Design the top plate of a twin-wheel caster fork. It joins the kingpin above to the fork's two side plates below, and swivels through full turns.

Datum: the swivel axis and the plate's underside; x along the wheels' rolling direction, z up.

- Side plates: 15 thick, between 108.5 and 123.5 from the middle on each side, and from x = -55 to 55 where they meet the underside.
- Kingpin: a flange of 140 diameter sits at z = 24. It has a 40 mm spigot 8 long, and six M12 threads on a 112 circle, the first on the x axis. Its seat must be flat and square after the fork is welded.
- A fixed beam stands 145 from the swivel axis, from z = 22 upward; the whole caster can rise by a further 10.
- Wheel load: up to 43 kN, 100 behind the axis.
- Wet floors. 80 a year.

The side plates' outer corners lie 135 mm from the swivel axis and the beam at 145, so the plate has to end between the two. A disc of 276 diameter does: it covers the corners by 3 mm and passes the beam with 7. Two flats bring it to 170 in x. A full 170 x 276 rectangle would have corners at 162, and would strike the beam.

It is laser-cut from 25 mm S355 and welded to the side plates. Then the kingpin's seat, 144 across, is faced 1 mm deep, which leaves it at z = 24 and removes the weld's distortion. The 40 mm spigot bore and six 13.5 mm screw holes are machined in the same clamping. Four 6.6 mm holes hold the plate in the fixtures.

Each side plate brings 21.5 kN, 46 mm outside the flange's edge, which is 0.99 kN m. Over 170 x 24 mm, at the faced seat, that gives 61 MPa, before the wheel's trail is added.

The model, in FreeCAD:

```python
"""Fork crown."""

import math
import FreeCAD as App
import Part
from FreeCAD import Vector

TOOLING_D = 6.6  # holes that hold a plate in the welding fixture and on the mill
CROWN_T = 25
CROWN = (276, 170)
PAD_FACE = 1  # seats on weldments are faced so deep after welding
KINGPIN_SPIGOT = 40
KINGPIN_FLANGE = (140, 18)
KINGPIN_PCD = 112
CROWN_SEAT = KINGPIN_FLANGE[0] + 4
LEAD = 1  # lead-in chamfer
SCREW = {3: (0.5, 5.5, 2.5, 3.4), 4: (0.7, 7, 3, 4.5), 5: (0.8, 8.5, 4, 5.5), 6: (1, 10, 5, 6.6), 8: (1.25, 13, 6, 9),
         10: (1.5, 16, 8, 11), 12: (1.75, 18, 10, 13.5), 16: (2, 24, 14, 18)}


def clear(d):
    return SCREW[d][3]


def circle_of(pcd, count, start=0):
    return [(pcd / 2 * math.cos(math.radians(start + 360 * k / count)), pcd / 2 * math.sin(math.radians(start + 360 * k / count))) for k in range(count)]


def corners_of(across, along, at=(0, 0)):
    return [(at[0] + i * across / 2, at[1] + j * along / 2) for i in (-1, 1) for j in (-1, 1)]


def disc(d, z0, z1, at=((0, 0),)):
    """Round bosses or holes from z0 to z1."""
    return [Part.makeCylinder(d / 2, z1 - z0, Vector(x, y, z0)) for x, y in at]


def rims(shape, *places):
    """The round edges of these diameters and heights."""
    return [e for e in shape.Edges if isinstance(e.Curve, Part.Circle)
            for d, z in places if abs(e.Curve.Radius - d / 2) < 0.1 and abs(e.Curve.Center.z - z) < 0.01]


CROWN_TOOLING = corners_of(140, 130)
KINGPIN_HOLES = circle_of(KINGPIN_PCD, 6)

d, long = CROWN
crown = Part.makeCylinder(d / 2, CROWN_T)
crown = crown.common(Part.makeBox(long, 2 * d, CROWN_T, Vector(-long / 2, -d, 0)))
crown = crown.cut(disc(CROWN_SEAT, CROWN_T - PAD_FACE, CROWN_T))
crown = crown.cut(disc(KINGPIN_SPIGOT, 0, CROWN_T))
crown = crown.makeChamfer(LEAD, rims(crown, (KINGPIN_SPIGOT, CROWN_T - PAD_FACE)))
crown = crown.cut(disc(clear(12), 0, CROWN_T, KINGPIN_HOLES))
crown = crown.cut(disc(TOOLING_D, 0, CROWN_T, CROWN_TOOLING))

result = crown
Part.show(result)
```
